On the outside of a crane wheel block's side wall, this part gives a bearing housing a true face to sit on: the wall's outer face is 101.6 mm from the wheel's middle plane and the housing's flange, 210 mm across, bears at 105.6 mm. Taking the axle as datum, with x away from the rail and y toward the block's free end, the housing's barrel is 165 mm across and leaves at 138.75° from x, M10 screws pass on a 185 mm circle at -131.25°, -63.75°, -41.25°, 26.25° and 48.75°, the wall is missing where x is under 36 and y over -49 mm, and its flat ends at x = -80. The wheel load presses the barrel along x with up to 91 kN; 400 of this hand are needed a year.

The rolled wall is neither flat nor true enough for the flange, and facing it would thin it. A 4 mm pad of S355 takes the machining instead, and lengthens the seat under the barrel by as much.

It is laser cut with stock on its face and seat, welded on, and finished together with the wall, so the two seats form one bore. The outline is 205 across, just inside the 210 of the flange. It stops where the wall is cut away and where the section's rounded corner begins, so it lies flat all over. The seat opens along the barrel's way out, 166 wide. Five 11 mm holes clear the screws and leave more than 4 mm of steel to the seat and to the rim.

CAD program (CadQuery, mm):

```python
"""Seat pad."""

import math
import cadquery as cq

BOX_R = 20
AXLE_X, AXLE_Z = 100, 195  # from the box's rail face and its foot
CUT_X = 136
CUT_Z = 146
SEAT_D = 165  # H7
MOUTH_W, MOUTH_AT, MOUTH_L = 166, 8, 200  # opens each seat toward the cut-away corner, so that the wheel set leaves whole
PAD_D, PAD_T = 205, 4  # welded pad that widens each seat
SCREW_HOLE = 11
HOUSING_TURN = -52.5
BOLT_PCD, PAIR_STEP, PAIR_SPREAD = 185, 90, 22.5
BOLT_ANGLES = [pair * PAIR_STEP + side * PAIR_SPREAD / 2 for pair in (-1, 0, 1) for side in (-1, 1)]
SCREW_ANGLES = [HOUSING_TURN + a for a in BOLT_ANGLES[1:]]  # the first hole lies over the cut-away corner
MOUTH_ANGLE = SCREW_ANGLES[-1] + 90  # square to the line through the end screws


def polar(r, angle):
    return r * math.cos(math.radians(angle)), r * math.sin(math.radians(angle))


def seat_holes():
    return [polar(BOLT_PCD / 2, a) for a in SCREW_ANGLES]


pad = (
    cq.Workplane("XY")
    .circle(PAD_D / 2)
    .circle(SEAT_D / 2)
    .extrude(PAD_T)
    .pushPoints([polar(MOUTH_AT + MOUTH_L / 2, MOUTH_ANGLE)])
    .slot2D(MOUTH_L + MOUTH_W, MOUTH_W, MOUTH_ANGLE)
    .cutThruAll()
    .pushPoints([(CUT_X - AXLE_X - PAD_D / 2, CUT_Z - AXLE_Z + PAD_D / 2)])
    .rect(PAD_D, PAD_D)
    .cutThruAll()
    .pushPoints([(BOX_R - AXLE_X - PAD_D / 2, 0)])  # ends where the box's corner begins
    .rect(PAD_D, PAD_D)
    .cutThruAll()
    .pushPoints(seat_holes())
    .circle(SCREW_HOLE / 2)
    .cutThruAll()
)

result = pad
```
